- Carries four flight batteries between two parallel arms of a multirotor.
- Batteries: 210 × 70 × 70 mm, 1.93 kg each, in two stacks of two on 5 mm foam. Crews change them by hand. A plug 30 mm wide sits in the middle of each battery's inner end.
- Between the stacks: two fuse holders, 60 × 28 mm, each with two M4 threads 30 mm apart underneath.
- Arms: 25 mm square, 775 mm apart inside, give or take 2 mm from welding.
- Fixing: two level M6 bolts through each arm at mid-height, 32 mm apart. Datum: the inner bolt.
- Stays: two, of 2 mm sheet, made separately and welded on. Each runs from near the middle of a lip to the top of an end wall, one at each end, on opposite sides.
- Room: a rail lies 19.5 mm inboard of the datum; blade tips pass 170 mm outboard.
- Load: about 280 N in total in a hard landing; the stacks must not slide in any direction.
- 12 a year.

Twelve a year suits laser-cut sheet folded on a brake. I use 2 mm 5052, which takes tight bends.

The tray is a trough, 771 mm long and 80 mm wide. It is 4 mm shorter than the bay, so shims take up the welding error. The end walls rise 148 mm and hang from the bolts. This puts the floor 132 mm below them and the top of the stacks about level with the arms.

Each stack puts 140 N on the floor 130 mm from an end, or 18 N m. A flat floor would fold up. Lips 22 mm high along both sides bring the stress to about 40 MPa, even across the 50 mm lightening holes.

Lengthwise the end walls alone are too weak. If the 280 N came that way, each wall would take 140 N over a height of 130 mm. Bolts and floor keep both ends of a wall from turning, which halves the moment: 9 N m in the 68 mm wide neck at the bend, or about 200 MPa, and 5052-H32 yields at about 190 MPa. The welded stays take this load, so the tray must not fly without them.

Straps round the trough hold the stacks sideways. Slots before and behind each stack take one more strap, which stops it sliding lengthwise. Four 4.5 mm holes near the middle hold the fuse holders.

The part in build123d (millimetres):

```python
"""Battery tray.

The origin is the middle of the floor's underside, with z up and y inboard; the inner bolts, the datum, are at y = 29, z = 132.
TRAY_Y and TRAY_BOLTS are measured from the middle of the craft.
"""

import math
from typing import NamedTuple
from build123d import *

HALF = 400  # half the distance between the arms' centre lines
BOX = 25
CLEAR = {4: 4.5, 5: 5.5, 6: 6.6, 8: 9}  # ISO 273 medium holes
TRAY_BOLTS = (432, 464)
PACK_LENGTH = 210
PACK_X = 255
SHEET_T, K_FACTOR = 2, 0.38  # every bend has an inner radius of one thickness
TRAY_Y, TRAY_WIDTH, TRAY_DROP, TRAY_LIP, TRAY_TOP = 461, 80, 132, 22, 16
SHIM_T = 2
TRAY_LENGTH = 2 * HALF - BOX - 2 * SHIM_T
TRAY_HOLES, TRAY_HOLE_D = (105, 205, 305), 50  # lightening holes
HOLDER_X = 38
END_STRAP_WIDTH, END_STRAP_Y = 12, 22  # a third strap, through the tray and beside the plugs, holds each stack fore and aft
UNIT_SCREWS = 30
SIDES = (1, -1)


def tan(degrees):
    return math.tan(math.radians(degrees))


class Bend(NamedTuple):
    """A bend line in the flat; what lies to its left folds up. parent: the bend that carries it."""

    start: tuple
    end: tuple
    angle: float = 90
    parent: int | None = None


def allowance(angle=90, thickness=SHEET_T):
    return math.radians(angle) * (1 + K_FACTOR) * thickness


def deduction(angle=90, thickness=SHEET_T):
    """From the outside corner of a bend back to its line in the flat."""
    return 2 * thickness * tan(angle / 2) - allowance(angle, thickness) / 2


def fold(blank, bends, thickness=SHEET_T):
    """Extrudes the flat panels of a blank and revolves the bends between them."""
    lines = [Plane((Vector(b.start) + Vector(b.end)) / 2, x_dir=Vector(b.end) - Vector(b.start), z_dir=(0, 0, 1)).location for b in bends]
    widths = [math.dist(b.start, b.end) for b in bends]
    height = 2 * thickness

    def folded(k):
        if k is None:
            return Location()
        half = allowance(bends[k].angle, thickness) / 2
        return folded(bends[k].parent) * lines[k] * Pos(0, -half, height) * Rot(bends[k].angle, 0, 0) * Pos(0, -half, -height) * lines[k].inverse()

    with BuildSketch() as panels:
        add(blank)
        for bend, line, width in zip(bends, lines, widths):
            with Locations(line):
                Rectangle(width + 0.1, allowance(bend.angle, thickness), mode=Mode.SUBTRACT)
    with BuildPart() as sheet:
        for panel in panels.faces():
            beyond = [k for k, line in enumerate(lines) if panel.is_inside((line * Pos(0, allowance(bends[k].angle, thickness), 0)).position)]
            add(folded(beyond[0] if beyond else None) * extrude(panel, thickness, dir=(0, 0, 1), mode=Mode.PRIVATE))
        for bend, line, width in zip(bends, lines, widths):
            root = Plane(folded(bend.parent) * line * Pos(0, -allowance(bend.angle, thickness) / 2, height) * Rot(90, 0, 0))
            with BuildSketch(root):
                with Locations((0, thickness / 2 - height)):
                    Rectangle(width, thickness)
            revolve(axis=Axis(root.origin, root.x_dir), revolution_arc=bend.angle)
    return sheet.part


def tray_flat():
    x, y = TRAY_LENGTH / 2 - deduction(), TRAY_WIDTH / 2 - deduction()
    lip_end, neck = x - allowance() / 2 - SHEET_T, y - allowance() / 2 - SHEET_T
    wall = x + TRAY_DROP + TRAY_TOP - deduction()
    with BuildSketch() as blank:
        Rectangle(2 * wall, 2 * neck)
        RectangleRounded(2 * lip_end, 2 * (y + TRAY_LIP - deduction()), 3)
        with GridLocations(wall + x + 8, 0, 2, 1):
            RectangleRounded(wall - x - 8, TRAY_WIDTH, 3)
        with PolarLocations(0, 2), Locations(*[(u, 0) for u in TRAY_HOLES]):
            Circle(TRAY_HOLE_D / 2, mode=Mode.SUBTRACT)
        with PolarLocations(HOLDER_X, 2), GridLocations(UNIT_SCREWS, 0, 2, 1):
            Circle(CLEAR[4] / 2, mode=Mode.SUBTRACT)
        with PolarLocations(0, 2), Locations((PACK_X, END_STRAP_Y)), GridLocations(PACK_LENGTH + 2, 0, 2, 1):
            RectangleRounded(6, END_STRAP_WIDTH + 3, 1.5, mode=Mode.SUBTRACT)
        with Locations(*[(side * (wall - TRAY_TOP), TRAY_Y - bolt) for side in SIDES for bolt in TRAY_BOLTS]):
            Circle(CLEAR[6] / 2, mode=Mode.SUBTRACT)
    return blank.sketch, [Bend((-s * lip_end, s * y), (s * lip_end, s * y)) for s in SIDES] + [Bend((s * x, s * neck), (s * x, -s * neck)) for s in SIDES]


result = fold(*tray_flat())
```
